- This lid closes the top of a duct robot's hull between two fenders, whose inner faces are 71 mm apart.
- Datum: x rearward, y from the middle, z above the floor, in mm.
- Front support: top at z 66.5, ahead of x -68, with M3 screws from below at (-77.5, ±31).
- Bulkhead: x 19 to 25, top at z 66.5.
- Tail plate: a tongue 64.3 wide, top at z 74, x 133 to 141, between shoulders at z 66.5, with M2.5 screws from behind at y 0 and 22, z 70.
- A camera fork turns about x -118 and sweeps a radius of 31.5.
- Motors and gears below reach z 75.8 between x -31 and 19.
- A network board hangs underneath: four M2 screws, 34 square, centred on x 66, seated at z 72.
- A nameplate of 68 x 30 needs a flat bed centred on x 31.
- Only hand loads. Fine dust must stay out. 150 a year.

The lid must clear tall parts below and still seal, while carrying little load. I mill it from 6061 in one piece, with the pockets underneath and black anodising outside.

The top is at z 80, and the main pockets rise to 77.5. That leaves a 2.5 mm skin, thinning to 1.8 mm where the top slopes, and 1.7 mm of air over the tallest gear. The top slopes down toward the camera, so the front pocket stops at z 73 to keep metal above it. All main pocket corners have a 4.5 mm radius, which suits an 8 mm cutter; only the 6.2 mm gap between the outer tail lug and the rib needs a 6 mm one.

Side ribs stiffen the skin. Outside they have a rebate for foam strips 2 mm thick, which are squeezed to 1.4 mm against the fenders.

At the tail the deck bears on the tongue alone. Its ribs are relieved by 0.3 mm there, because two seats at different heights would never both touch. But this leaves a slit 0.3 mm high and 1.9 mm wide under each rib, inside the foam strip, which would let fine dust in at the tail if it stayed open. So a 1 mm bead of neutral-curing silicone sealant goes on each shoulder, along its full 8 mm and close beside the tongue, just before the deck is put on and screwed down. The bead's section of 0.79 mm² more than fills the slit's 0.57 mm². Whenever the deck has been off, the old bead is peeled away and a fresh one laid. Four bosses carry the network board, and two lugs take the tail screws.

CAD program (CadQuery, mm):

```python
"""Deck."""

import math
import cadquery as cq

SIDES = (-1, 1)
PITCH = {1.6: 0.35, 2: 0.4, 2.5: 0.45, 3: 0.5, 4: 0.7, 12: 1}
DRILL_POINT = 118
TAIL_X = 141
SEAM_Z = 66.5
TONGUE_Z = 74
FENDER_Y = 35.5
RECESS = [(-88, FENDER_Y), (-79.5, 25)]
DECK_Y, DECK_Z, DECK_CREASES, DECK_ENDS = 35.3, 80, (-25, 84), (73.8, 77.5)
DECK_RIB_Y, DECK_CEILING, DECK_STEP_X = 32.2, 77.5, -32
DECK_RELIEF = 0.3  # the ribs stand clear of the tail plate's shoulders, so that the deck bears on its tongue alone; silicone sealant fills the slits
DECK_SEAL_X, DECK_SEAL_H, DECK_SEAL_T = -78, 5, 2  # foam strips between the deck and the fenders
BLOCK_X1 = -68
WALL_T, TAIL_T = 6, 8
REAR_WALL_X = 22
DECK_SCREW = (-77.5, 31)
DECK_TAIL_SCREWS = [(0, 70), (22, 70)]
FOAM_SQUEEZE = 0.3
NETWORK_X = 66
NETWORK_Z = 72
NETWORK_HOLES = 34


def tapped(m, depth):
    """A blind thread, drilled two pitches deeper. It runs up from the origin."""
    core = m - PITCH[m]
    drilled = depth + 2 * PITCH[m]
    tip = drilled + core / 2 / math.tan(math.radians(DRILL_POINT / 2))
    return (
        cq.Workplane("XZ")
        .polyline([(0, 0), (m / 2, 0), (m / 2, depth), (core / 2, depth), (core / 2, drilled), (0, tip)])
        .close()
        .revolve(360, (0, 0, 0), (0, 1, 0))
    )


def grid(size):
    return [(a * size[0] / 2, b * size[1] / 2) for a in SIDES for b in SIDES]


def recess():
    """The camera's recess: faceted, so that the fork can pan."""
    corners = RECESS + [(x, -y) for x, y in RECESS[::-1]]
    return cq.Workplane("XY").polyline(corners).close().extrude(DECK_Z).edges("|Z").edges(">X").fillet(4.5)


def room(x0, x1, half, ceiling, r=4.5):
    return (
        cq.Workplane("XY")
        .moveTo((x0 + x1) / 2, 0)
        .rect(x1 - x0, 2 * half)
        .extrude(ceiling)
        .edges("|Z")
        .fillet(r)
    )


DECK_X0, DECK_SEAL_Y = RECESS[0][0] + 1.5, FENDER_Y - DECK_SEAL_T * (1 - FOAM_SQUEEZE)

deck = (
    cq.Workplane("XZ")
    .polyline([
        (DECK_X0, SEAM_Z),
        (TAIL_X, SEAM_Z),
        (TAIL_X, DECK_ENDS[1]),
        *[(x, DECK_Z) for x in DECK_CREASES[::-1]],
        (DECK_X0, DECK_ENDS[0]),
    ])
    .close()
    .extrude(DECK_Y, both=True)
    .cut(recess())
)

# Pockets underneath
wall0, wall1, lug = REAR_WALL_X - WALL_T / 2, REAR_WALL_X + WALL_T / 2, TAIL_X - TAIL_T
for x0, x1, ceiling in (
    (BLOCK_X1, wall0, 73),
    (DECK_STEP_X, wall0, DECK_CEILING),
    (wall1, TAIL_X + 10, TONGUE_Z),
    (wall1, 95, DECK_CEILING),
):
    deck = deck.cut(room(x0, x1, DECK_RIB_Y, ceiling))

relief = cq.Workplane("XY", origin=(TAIL_X - (TAIL_T + 1) / 2, 0, SEAM_Z)).box(
    TAIL_T + 1, 2 * DECK_Y, DECK_RELIEF, centered=(True, True, False)
)
deck = deck.cut(relief)

lugs = (
    cq.Workplane("XY", origin=(0, 0, SEAM_Z))
    .pushPoints([(lug - 4, y) for y, z in DECK_TAIL_SCREWS])
    .rect(8, 8)
    .extrude(TONGUE_Z - SEAM_Z)
    .edges("|Z")
    .fillet(1)
)
deck = deck.union(lugs)

for s in SIDES:  # rebates for the seals
    rebate = room(DECK_SEAL_X - 2.2, TAIL_X + 10, 5, SEAM_Z + DECK_SEAL_H, 2.2)
    deck = deck.cut(rebate.translate((0, s * (DECK_SEAL_Y + 5), 0)))

bosses = [(NETWORK_X + x, y, NETWORK_Z) for x, y in grid((NETWORK_HOLES, NETWORK_HOLES))]
deck = deck.union(
    cq.Workplane("XY", origin=(0, 0, NETWORK_Z))
    .pushPoints([(x, y) for x, y, z in bosses])
    .circle(2.5)
    .extrude(DECK_CEILING - NETWORK_Z)
)

for p in bosses:
    deck = deck.cut(tapped(2, 4.2).translate(p))
for s in SIDES:
    deck = deck.cut(tapped(3, 5).translate((DECK_SCREW[0], s * DECK_SCREW[1], SEAM_Z)))
for y, z in DECK_TAIL_SCREWS:
    deck = deck.cut(tapped(2.5, 5).rotate((0, 0, 0), (0, 1, 0), -90).translate((lug, y, z)))

result = deck
```
